A small right-angle gearbox drives a pinion inside a large toothed ring, and needs a mount that sets their centre distance. Take the pinion's axis as the datum, with heights from the floor; the ring's centre is 182 mm away. The mount stands on a steel shelf at 90, which has an 82 mm hole round the axis. Four M4 threads lie 46 either side, at 30 toward the ring's centre and 14 away from it. Two 4 mm dowel holes lie 47 either side, 9 toward the centre. The ring's teeth end 216 mm from its centre and occupy heights from 95 up. The gearbox comes from below: a 42 mm square flange with its face at 100, a 35 mm pilot 4 high and four M4 threads on a 50 mm circle. The pinion turns above 106.5. Gearbox and motor weigh 1.4 kg; peak output is 28 N m, with 830 N on the pinion. We need 300 a year.

The gearbox's face lies 10 mm above the shelf, so the mount must let the flange rise into it. I mill it from 6061-T6: a block 16 mm high with a pocket below, 47 mm wide, leaving a 6 mm ceiling at 100. The pocket is open toward the ring's centre. A 6 mm deep boss, 76 mm across, continues its walls into the shelf's hole.

The ceiling has the 35 mm pilot bore. The gearbox screws go in from above and are countersunk, as the pinion turns only 0.5 mm over the top face at 106.

Toward the teeth the block follows a 213 mm radius about the ring's centre, 3 mm clear. The boss has a flat there, so it can be lowered past the teeth.

Two dowels set the centre distance, and are tight in reamed holes of 3.98 mm. The four M4 screws only clamp. Two set-ups are enough.

The model, in build123d:

```python
"""Gearbox mount."""

import math
from build123d import *

LEAD_IN = 0.5
PRESS = 0.02  # off the diameter of an m6 dowel's reamed hole
CLEAR = {3: 3.4, 4: 4.5, 5: 5.5, 6: 6.6, 8: 9}
COUNTERBORE = {4: 8, 5: 10, 8: 14}
SUNK_HEAD = 2.24  # ISO 10642, times the thread
RING_Z = 90
SLEW_MODULE = 2
SLEW_TEETH = 218
PINION_TEETH = 36
STEER_Y = -SLEW_MODULE * (SLEW_TEETH - PINION_TEETH) / 2
GEARBOX_PILOT = 35
GEARBOX_PCD = 50
MOUNT_X, MOUNT_BACK, MOUNT_R, MOUNT_TOP = 57, 40, 213, 106
MOUNT_BOSS_D, MOUNT_BOSS_Z, MOUNT_BOSS_FLAT = 76, 84, 32.5  # the flat passes the ring's teeth
MOUNT_POCKET_W, MOUNT_POCKET_FRONT, MOUNT_POCKET_R, MOUNT_CEILING = 47, 28, 4.5, 100
MOUNT_SCREWS, MOUNT_SINK = [(x, y) for x in (-46, 46) for y in (-14, 30)], 8
MOUNT_DOWELS, DOWEL_D = [(-47, 9), (47, 9)], 4
DOWN = (Align.CENTER, Align.CENTER, Align.MAX)
UP = (Align.CENTER, Align.CENTER, Align.MIN)


def polar(r, angle):
    return r * math.cos(math.radians(angle)), r * math.sin(math.radians(angle))


def circle_of(r, angles):
    return [polar(r, a) for a in angles]


def spread(count, first=0):
    return [first + 360 * k / count for k in range(count)]


def at_height(z, points):
    return Locations(*[(x, y, z) for x, y in points])


def bore(d, depth):
    Cylinder(d / 2, depth, align=DOWN, mode=Mode.SUBTRACT)


def counterbored(d, sink, depth):
    bore(CLEAR[d], depth)
    bore(COUNTERBORE[d], sink)


def countersunk(d, depth):
    bore(CLEAR[d], depth)
    Cone(0, SUNK_HEAD * d / 2, SUNK_HEAD * d / 2, align=DOWN, mode=Mode.SUBTRACT)


GEARBOX_HOLES = circle_of(GEARBOX_PCD / 2, spread(4, 45))


def mount_outline(z):
    with BuildSketch(Plane.XY.offset(z)) as outline:
        with Locations((0, -STEER_Y)):
            Circle(MOUNT_R)
        with Locations((0, MOUNT_BACK)):
            Rectangle(2 * MOUNT_X, 2 * MOUNT_BACK, align=(Align.CENTER, Align.MAX), mode=Mode.INTERSECT)
    return outline.sketch


def mount_pocket(z):
    with BuildSketch(Plane.XY.offset(z)) as pocket:
        with Locations((0, -MOUNT_POCKET_FRONT)):
            RectangleRounded(MOUNT_POCKET_W, 2 * MOUNT_BACK, MOUNT_POCKET_R, align=(Align.CENTER, Align.MIN))
    return pocket.sketch


def mount_boss(z):
    with BuildSketch(Plane.XY.offset(z)) as boss:
        Circle(MOUNT_BOSS_D / 2)
        with Locations((0, -MOUNT_BOSS_FLAT)):
            Rectangle(MOUNT_BOSS_D, MOUNT_BOSS_D, align=(Align.CENTER, Align.MAX), mode=Mode.SUBTRACT)
    return boss.sketch


with BuildPart() as mount:
    extrude(mount_outline(RING_Z), MOUNT_TOP - RING_Z, dir=(0, 0, 1))
    extrude(mount_boss(MOUNT_BOSS_Z), RING_Z - MOUNT_BOSS_Z, dir=(0, 0, 1))
    extrude(mount_pocket(MOUNT_BOSS_Z), MOUNT_CEILING - MOUNT_BOSS_Z, dir=(0, 0, 1), mode=Mode.SUBTRACT)
    with Locations((0, 0, MOUNT_TOP)):
        bore(GEARBOX_PILOT, MOUNT_TOP - MOUNT_CEILING)
    with Locations((0, 0, MOUNT_CEILING)):
        Cone(GEARBOX_PILOT / 2 + LEAD_IN, GEARBOX_PILOT / 2, LEAD_IN, align=UP, mode=Mode.SUBTRACT)
    with at_height(MOUNT_TOP, GEARBOX_HOLES):
        countersunk(4, MOUNT_TOP - MOUNT_CEILING)
    with at_height(MOUNT_TOP, MOUNT_SCREWS):
        counterbored(4, MOUNT_SINK, MOUNT_TOP - RING_Z)
    with at_height(MOUNT_TOP, MOUNT_DOWELS):
        bore(DOWEL_D - PRESS, MOUNT_TOP - RING_Z)

result = mount.part
```
